We need a cover that keeps grease in the torque cam of a scooter's belt pulley, 100,000 a year. Heights start at the sleeve flange on which it sits.

The sleeve is 43 mm outside and ends at 28, with a chamfer that takes 0.5 mm off its radius over the last 1 mm. It has O-rings of 1.5 mm cord in 41 mm grooves at 3.5 and 25.5. Three loose guide pins pass through it, with their heads at radius 21.4, and the cover must keep them in. A 34 mm tube runs through the middle.

A coil spring, 57 mm outside, stands on the cover's foot with 260 to 325 N and must be kept central. The pulley's cone rises through height 0 at radius 34.

Sleeve and cover slide 11 mm together. At the end of the stroke a plate lies at height 30, and a fixed skirt of 46 mm bore surrounds the cover's upper part.

One deep-drawn part in 0.8 mm DC01 can cover the cam, hold the pins and seat the spring. It takes two draws, with every inside bend at 1.6 mm, twice the sheet. It is zinc-plated.

The bore is 43.3 mm. That squeezes the 1.5 mm O-ring cord into 1.15 mm, about 23 %, and lets a pin back out by only about 0.25 mm. Outside, the wall is 44.9 mm and passes into the 46 mm skirt with 0.55 mm all round.

The cover is 29.5 mm high. Its top clears the sleeve's end by 0.7 mm, so the foot seats first, and it stops 0.5 mm short of the plate at full stroke. The 38 mm hole in the top clears the tube by 2 mm.

The foot turns up into a lip 4.5 mm high with a 57.6 mm bore, which centres the spring within 0.3 mm. At 59.2 mm outside it stays well within the rising cone.

CAD program (OpenSCAD, mm):

```openscad
// Seal collar.

$fn = 96;

COLLAR_BORE = 43.3;
COLLAR_T = 0.8;
COLLAR_H = 29.5;
COLLAR_HOLE_D = 38;
COLLAR_BEND = 2.4;
LIP_BORE = 57.6;
LIP_H = 4.5;  // the seal collar's lip centres the spring's foot

r = COLLAR_BORE / 2;
rim = LIP_BORE / 2 + COLLAR_T;
top = COLLAR_H - COLLAR_T;
hole = COLLAR_HOLE_D / 2;
inner_bend = COLLAR_BEND - COLLAR_T;

// centres of the bends
top_bend = [r - inner_bend, COLLAR_H - COLLAR_BEND];
foot_bend = [r + COLLAR_BEND, COLLAR_BEND];
lip_bend = [rim - COLLAR_BEND, COLLAR_BEND];

// quarter arc from angle a to angle b
function bend(centre, radius, a, b, n = $fn / 4) =
    [for (i = [0 : n]) let (t = a + (b - a) * i / n)
        centre + radius * [cos(t), sin(t)]];

rotate_extrude()
    polygon(concat(
        [[hole, top]],
        bend(top_bend, inner_bend, 90, 0),
        bend(foot_bend, COLLAR_BEND, 180, 270),
        bend(lip_bend, COLLAR_BEND, 270, 360),
        [[rim, LIP_H], [rim - COLLAR_T, LIP_H]],
        bend(lip_bend, inner_bend, 360, 270),
        bend(foot_bend, inner_bend, 270, 180),
        bend(top_bend, COLLAR_BEND, 0, 90),
        [[hole, COLLAR_H]]
    ));
```
